- It sits under the head of an M6 × 16 screw that holds down one end of a gas tank's strap.
- The strap is stainless steel, 15 mm wide and 1.5 thick. It comes down vertically and turns outward into a flat ear on a saddle.
- Datum: the outer face of the strap's vertical part. The bend's inside radius ends at 2 mm, the screw stands at 13.5 mm, and the ear ends at 23.5 mm.
- The saddle's thread is 12 mm deep, and the screw should engage at least 8 mm of it.
- The tank weighs 15.5 kg and pulls upward at 6 g, shared by four ears: 228 N each.
- Number needed: 5,760 a year.

Without help, the thin ear would bend between the screw and the strap. The lever from the edge of the screw's 10 mm head to the middle of the strap's thickness is 9.25 mm. So 228 N gives 2,110 N mm on a section 15 × 1.5 mm, or about 375 MPa, far beyond annealed stainless steel.

A stiff block that reaches almost to the bend shortens that lever to 4.25 mm, and the stress falls to about 170 MPa. The block is 20 mm long, from 3.5 mm off the strap's face to the end of the ear, so it stays clear of the bend radius. It is as wide as the strap.

At 6 mm thick it leaves the screw 8.5 mm of thread. It is sawn from 6061-T6 bar, drilled 6.6 mm in the middle and tumbled. The hole is central, so either end can face the strap.

The part in CadQuery (millimetres):

```python
"""Strap block. The origin is on the screw's axis, at the underside that lies on the ear; the strap's outer face, the brief's datum, stands at X = -13.5."""

import cadquery as cq

CLEAR = {2: 2.4, 2.5: 2.9, 3: 3.4, 4: 4.5, 5: 5.5, 6: 6.6, 8: 9, 10: 11}  # ISO 273 medium
SADDLE_T = 15
STRAP_BLOCK = (20, SADDLE_T, 6)

block = (  # carries the screw's pull to the strap's bend
    cq.Workplane("XY")
    .box(*STRAP_BLOCK, centered=(True, True, False))
    .faces(">Z")
    .workplane()
    .hole(CLEAR[6])
)

result = block
```
